- Closes the left end of a battery module's steel box, watertight to IP55. 100,000 a year.
- Datum: middle of the lower edge, outer face; across (positive to the front), up, depth inward, mm.
- Front and rear walls: inner faces at ±184.79, height 233, sheet 1.21, inside bends R1.21. Their lower flanges reach in to ±177, their upper ones to ±160. Laser seams bridge gaps of 0.2 at most.
- The lid's gasket lies on top at depth 2.5 to 18.5, with 7.1 standoffs at -50 and 62, depth 10.5.
- Inside, M5 studs hold a connector shelf at (-113, 213.5) and (-7, 213.5), and earth leads at (-130, 105) and (-130, 150).
- Outside, rails 22 high stiffen the top and bottom edges. A lifting angle at height 134 brings 190 N.
- Inside pressure: up to 4 kPa.

The plate has to fill the end of the box so closely that a laser can seal it all round. It is 369.58 mm wide and fits between the walls' inner faces, with corners of R1.21 mm to match their bends. At the bottom, a tab 353.6 mm wide fills the space between the lower flanges, 0.2 mm short at each side.

The top is folded inward by 26 mm as the gasket's seat. This ledge is 319.6 mm long, again with 0.2 mm at each end. It is lanced free beside the fold. The usual relief notches would leave holes in both upper corners, too wide for the seam.

I blank, pierce and fold it from 1.21 mm DC01 and powder coat it after welding. The studs' threads are masked, and so is a ring of 14 mm round each earth stud on the inside, since paint under the lugs would spoil the earth joints. Between the rails 189 mm stand free, and 4 kPa gives 0.004 x 189² / 8 = 18 N mm per mm, or 73 MPa. Four 5 mm holes take the pressed-in studs, which fill them, and two of 7.1 mm the standoffs.

The model, in build123d:

```python
"""Left end wall. x runs across, y up and z outward, so that the brief's depths are negative z."""

from build123d import *

WIDTH = 732
DEPTH = 372
PITCH = 233
SHEET = 1.21
THICK = 1.52
STANDOFF_D = {3: 4.2, 4: 7.1}
COVER_DEPTH = 35
BOX_X, BOX_Y = WIDTH / 2 - COVER_DEPTH, DEPTH / 2  # outer faces of the steel box
ROOM_Y = BOX_Y - SHEET
RIM, LEDGE = 9, 26  # the walls' lower and upper flanges; the strapped cell block is lowered between the ledges
SEAM_GAP = 0.2  # the most that a laser seam has to bridge
LID_L = 657
GASKET_W = 16
LID_END_PITCH = 112
LID_STAGGER = 6
LID_SCREW_X = (LID_L - GASKET_W) / 2
LID_END_ROW = [LID_STAGGER + k * LID_END_PITCH / 2 for k in (-1, 1)]
EARTH_STUDS = [(-130, 105), (-130, 150)]  # for the plug and for the socket
CONNECTOR_Y = 60
SOCKET_FLANGE = 4
SOCKET_Z = -THICK  # the flange's top, from the joint
SHELF_STUD_Y, SHELF_STUD_Z = 53, 14  # the studs pull at the top, and the shelf's sides push on the wall below them
SOCKET_SHELF_Z = PITCH + SOCKET_Z - SOCKET_FLANGE


def block(length, width, r, z0, z1, draft=0, at=(0, 0)):
    """A rounded block that has its full size at z0 and narrows by the draft toward z1."""
    with BuildPart() as part:
        with BuildSketch(Plane((*at, z0), x_dir=(1, 0, 0), z_dir=(0, 0, z1 - z0))):
            RectangleRounded(length, width, r) if r else Rectangle(length, width)
        extrude(amount=abs(z1 - z0), taper=draft)
    return part.part


def holes(d, points, plane=Plane.XY, reach=10):
    """Punches through a sheet that lies on the plane."""
    with BuildPart() as part:
        with BuildSketch(plane):
            with Locations(*points):
                Circle(d / 2)
        extrude(amount=reach, both=True)
    return part.part


def cut(*tools):
    add(tools, mode=Mode.SUBTRACT)


def folded(plane, middle_line, t, length):
    """Bent sheet: its middle line lies in the plane, and it runs half the length to each side."""
    with BuildPart() as part:
        with BuildSketch(plane):
            with BuildLine():
                FilletPolyline(*middle_line, radius=1.5 * t)
            trace(line_width=t)
        extrude(amount=length / 2, both=True)
    return part.part


def pair(x=0, y=0, about=(0, 0)):
    return [(about[0] - x, about[1] - y), (about[0] + x, about[1] + y)]


SOCKET_SHELF_STUDS = pair(SHELF_STUD_Y, about=(-CONNECTOR_Y, SOCKET_SHELF_Z - SHELF_STUD_Z))


def bulkhead(height):
    """An end wall's plate: it fills the section between the side walls, and its outer face is z = 0."""
    with BuildPart() as part:
        with BuildSketch():
            with Locations((0, height / 2)):
                RectangleRounded(2 * ROOM_Y, height - 2 * SHEET, SHEET)
            Rectangle(2 * (BOX_Y - RIM - SEAM_GAP), RIM, align=(Align.CENTER, Align.MIN))
        extrude(amount=-SHEET)
    return part.part


def end_wall():
    """Its ledge is lanced, not relieved, so that the laser seam closes both upper corners of the box."""
    ledge_l, half, root = 2 * (BOX_Y - LEDGE - SEAM_GAP), SHEET / 2, PITCH - 2 * SHEET - SEAM_GAP
    with BuildPart() as part:
        add(bulkhead(PITCH))
        cut(block(ledge_l + 2 * SEAM_GAP, 2 * (PITCH - root), 0, -5, 5, at=(0, PITCH)))
        add(folded(Plane.YZ, [(root, -half), (PITCH - half, -half), (PITCH - half, -LEDGE)], SHEET, ledge_l))
        cut(holes(STANDOFF_D[4], [(y, LID_SCREW_X - BOX_X) for y in LID_END_ROW], Plane.XZ.offset(-PITCH)))
    return part.part


with BuildPart() as part:
    add(end_wall())
    cut(holes(5, SOCKET_SHELF_STUDS + EARTH_STUDS))

result = part.part
```
